Hold a 7-inch screen, about 0.4 kg with its holder, above the rear of a robot car's flat deck so that someone standing behind can read it. The holder's flat back leans forward 27.5° from upright; from the line where that plane meets the deck's top, the holder's two M3 nuts are 82.6 mm up the slope and 53 mm apart, and a cover on the holder's back starts 102 mm up. The deck begins 5.5 mm ahead of the same line, its two M3 screws come up from below 21 mm ahead of it and 53 mm apart, a computer stands 45 mm ahead, a hand may push with 20 N at the screen's top edge, 173 mm up the slope, and 500 are wanted a year.

One plate with one fold does the job: a leaning back and a foot turned forward under it, where the deck is. The fold goes past the square, to 62.5° between the two.

The push gives 20 × 173 = 3,460 N mm at the fold. Across 82 mm of 2.5 mm 5052-H32 that is 41 MPa, far below yield. The next steel gauge up, 2.66 mm, would bring it down only to 36 MPa, and aluminium isn't stocked in it. The bend's outside radius is two thicknesses, 5 mm, so the foot lies flat from 8.2 mm ahead of the line, safely inside the deck's edge. The foot ends 27.5 mm ahead, clear of the computer.

The plate stops 97 mm up the slope, 5 mm below the cover. Its foot has 4.2 mm holes for press nuts, because the deck's screws come from below; the upper holes are plain 3.4 mm. It is laser-cut, folded on the brake, tumbled and anodised. The top corners are rounded to 4 mm.

CAD program (CadQuery, mm):

```python
"""Display stand. A leaning plate with its foot folded forward; the origin is the middle of the fold's outer corner, taken sharp, level with the deck's top and 5.5 behind its edge."""

from math import cos, radians, sin, tan
import cadquery as cq

PLATE_T = 2.5  # stock sheet in 5052-H32
M3_CLEAR = 3.4
CLINCH_HOLE = 4.2
DECK_Z = 137.66  # the deck's top
DISPLAY_X, DISPLAY_Z, LEAN = -65, 237.5, 27.5
STAND_W, STAND_TOP, STAND_SCREW_X, STAND_SCREW_Y, STAND_TOE_X, STAND_FOOT_X = 82, -15.5, 26.5, -30, -89.5, -96
STAND_FEET = [(STAND_FOOT_X, -STAND_SCREW_X), (STAND_FOOT_X, STAND_SCREW_X)]
STAND_HEEL_X = DISPLAY_X - (DISPLAY_Z - DECK_Z) * tan(radians(LEAN))
STAND_SCREWS = [(-STAND_SCREW_X, STAND_SCREW_Y), (STAND_SCREW_X, STAND_SCREW_Y)]

slant = cq.Plane(
    origin=(DISPLAY_X - STAND_HEEL_X, 0, DISPLAY_Z - DECK_Z),
    xDir=(0, 1, 0),
    normal=(cos(radians(LEAN)), 0, -sin(radians(LEAN))),
)
top = slant.toWorldCoords((0, STAND_TOP, 0))
top_inside = slant.toWorldCoords((0, STAND_TOP, PLATE_T))
toe = STAND_TOE_X - STAND_HEEL_X
inside_x = PLATE_T * cos(radians(LEAN)) / (1 - sin(radians(LEAN)))  # the fold's inner corner, taken sharp

stand = (
    cq.Workplane("XZ")
    .polyline([
        (top.x, top.z),
        (0, 0),
        (toe, 0),
        (toe, PLATE_T),
        (inside_x, PLATE_T),
        (top_inside.x, top_inside.z),
    ])
    .close()
    .extrude(STAND_W / 2, both=True)
)
stand = stand.edges("|Y").edges(cq.selectors.NearestToPointSelector((0, 0, 0))).fillet(2 * PLATE_T)
stand = stand.edges("|Y").edges(cq.selectors.NearestToPointSelector((inside_x, 0, PLATE_T))).fillet(PLATE_T)
stand = stand.faces(">Z").edges("#Y").fillet(4)

screw_holes = cq.Workplane(slant).pushPoints(STAND_SCREWS).circle(M3_CLEAR / 2).extrude(PLATE_T)
foot_holes = (
    cq.Workplane("XY")
    .pushPoints([(x - STAND_HEEL_X, y) for x, y in STAND_FEET])
    .circle(CLINCH_HOLE / 2)
    .extrude(PLATE_T)
)

result = stand.cut(screw_holes).cut(foot_holes)
```
